This part seals the disc, the stem and both pipe joints of a DN100 water valve. Sizes are from the crossing of the pipe and stem axes.

The iron body has a bore band 112 mm across and 40 wide, with two grooves 118 across and 4 wide, starting 13 mm either side of centre. Beyond the band, recesses 137 mm across run out to the body's faces, 52 apart. The pipe flanges close until they touch those faces.

The disc has a spherical edge 104 mm across and turns 90° about the stem. Its hub has flat ends 49.8 mm above and below centre, 28 mm across with 2 mm edge radii. The stem is 15.9 mm.

It must seal 16 bar of water up to 70 °C, stay put in the flow and be replaceable by hand. Yearly need: 4,000.

EPDM suits hot water and is soft enough to fold into the bore. It is pressed in a mould, with slides for the outer channel and stem holes.

The bore is 103 mm, so the sleeve is 4.5 mm thick and the disc squeezes it by 0.5 mm, or 11%. Towards the ends it opens to 106 mm. Flats 49 mm from centre meet the hub with 0.8 mm of squeeze on 7 mm of rubber, also 11%. The 15.4 mm stem holes grip the 15.9 mm stem.

Two tongues fill the body's grooves and hold the sleeve against the flow. The lips are 54 mm over their faces, 1 mm proud each side, with a bead 1 mm higher to start the seal. Rubber hardly compresses, so the lip backs taper from 136 to 126 mm. That leaves 7.5 cm³ in each recess for the 6.5 cm³ that a flange displaces.

The part in FreeCAD (millimetres):

```python
"""Seat. A soft sleeve, keyed to the band by two tongues; its lips lie behind the band and are the gaskets of the pipe flanges."""

import FreeCAD as App
import Part
from FreeCAD import Vector

FACE_TO_FACE = 52  # EN 558 series 20, DN100
BAND_D = 112
BAND_W = 40
TONGUE_D, TONGUE_FROM, TONGUE_W = 118, 13, 4  # two tongues of the seat lie in grooves of the band
SEAT_BORE, SEAT_MOUTH, SEAT_W, LIP_D = 103, 106, 54, 136
LIP_BACK_D = 126  # the lips taper in their recesses: room for the rubber that the pipe flanges press aside
SEAT_FLAT, SEAT_LAND, SEAT_HOLE = 49, 16, 15.4  # where hub and stem are sealed
BEAD_R, BEAD_AT = 1.5, 65.5

bore, face = SEAT_BORE / 2, SEAT_W / 2
half = [
    (BAND_D / 2, TONGUE_FROM),
    (TONGUE_D / 2, TONGUE_FROM),
    (TONGUE_D / 2, TONGUE_FROM + TONGUE_W),
    (BAND_D / 2, TONGUE_FROM + TONGUE_W),
    (BAND_D / 2, BAND_W / 2),
    (LIP_BACK_D / 2, BAND_W / 2),
    (LIP_D / 2, FACE_TO_FACE / 2),
    (LIP_D / 2, face),
    (SEAT_MOUTH / 2, face),
    (bore, BAND_W / 2),
]
outline = half + [(x, -y) for x, y in reversed(half)]
section = Part.Face(Part.makePolygon([Vector(x, y, 0) for x, y in outline + outline[:1]]))

sleeve = section.revolve(Vector(0, 0, 0), Vector(0, 1, 0), 360)
rims = [
    e for e in sleeve.Edges
    if isinstance(e.Curve, Part.Circle) and abs(abs(e.Curve.Center.y) - face) < 1e-4
]
sleeve = sleeve.makeFillet(0.8, rims)
beads = [
    Part.makeTorus(BEAD_AT, BEAD_R, Vector(0, y, 0), Vector(0, 1, 0))
    for y in (face - 0.5, 0.5 - face)
]

# flats on which the ends of the disc's hub seal
flat_x = SEAT_LAND + 0.5
flat_points = [
    Vector(-flat_x, -SEAT_LAND, SEAT_FLAT),
    Vector(-flat_x, SEAT_LAND, SEAT_FLAT),
    Vector(-flat_x, SEAT_LAND + 6, bore + 0.5),
    Vector(-flat_x, -SEAT_LAND - 6, bore + 0.5),
]
flat = Part.Face(Part.makePolygon(flat_points + flat_points[:1])).extrude(Vector(2 * flat_x, 0, 0))
stem_hole = Part.makeCylinder(SEAT_HOLE / 2, LIP_D, Vector(0, 0, -LIP_D / 2))

result = sleeve.multiFuse(beads + [flat, flat.mirror(Vector(0, 0, 0), Vector(0, 0, 1))])
result = result.cut(stem_hole).removeSplitter()
Part.show(result)
```
